- One of four corner columns between the tray and the deck of a robot's cart. 200 a year.
- Datum: the deck's corner, seen from above. X runs inward from the side edge, Y inward from the end edge; Z is 0 on the tray.
- Tray top at Z 0, deck underside at Z 413. The deck's corner has a radius of 30 mm, and the column should lie flush with it.
- Under the deck's end edge, a rail 6 mm thick starts at X 81. Under its side edge, another starts at Y 154.
- Along the side, an air unit leaves 174 mm.
- A plate with M8 screws is welded inside each end, and the screws must be reached from above or from the cart's middle.
- Load: 1,400 N down or 800 N up, as the arm tips the cart.
- Workshop floor, knocks, metal dust.

In a closed tube the lower screws would have to be set blind, some 400 mm down, so the column is a U that opens toward the cart's middle. It is laser-cut from 3 mm S235 and bent in small steps at both corners, which needs no special tool, then welded to its end plates and coated.

It is 80 mm deep and 165 mm wide. The outer corners have a radius of 30 mm. One follows the deck's corner. The other makes room for the side rail, which starts at Y 154: at the rail's inner face the round has drawn back to Y 153. A square corner would run into the rail.

The section has about 880 mm², so 1,400 N gives 1.6 MPa. Strength doesn't set the thickness. The web also has a row of three 9 mm holes, with a 5 mm hole on each side.

CAD program (OpenSCAD, mm):

```openscad
// Column. Unlike in the brief, X is 0 at the flanges' tips and runs outward, to 80 at the deck's side edge, and Y is 0 at the middle of the web. Z is 0 on the tray.

$fn = 96;

DECK_Z = 505;
DECK_T = 6;
CORNER_R = 30;
TRAY_Z = 86;
COLUMN_W = 80;
COLUMN_D = 165;
COLUMN_T = 3;
COLUMN_HOLE_Z = 273;

DECK_UNDER = DECK_Z - DECK_T;
COLUMN_H = DECK_UNDER - TRAY_Z;

eps = 0.01;
t = COLUMN_T;
z = COLUMN_HOLE_Z - TRAY_Z;

// The rectangle between the centres of the bends, run on past the flanges' tips.
module core() {
    translate([-CORNER_R, CORNER_R - COLUMN_D / 2])
        square([COLUMN_W, COLUMN_D - 2 * CORNER_R]);
}

// The section of the bent strip, open at X = 0.
module section() {
    intersection() {
        difference() {
            offset(r = CORNER_R) core();
            offset(r = CORNER_R - t) core();
        }
        translate([0, -COLUMN_D]) square(2 * COLUMN_D);
    }
}

// A hole through the web.
module drill(y, z, d) {
    translate([COLUMN_W - t - eps, y, z])
        rotate([0, 90, 0])
            cylinder(d = d, h = t + 2 * eps);
}

difference() {
    linear_extrude(COLUMN_H) section();
    for (k = [-1, 0, 1]) drill(0, z + k * 17.5, 9);
    for (side = [-1, 1]) drill(side * 32, z, 5);
}
```
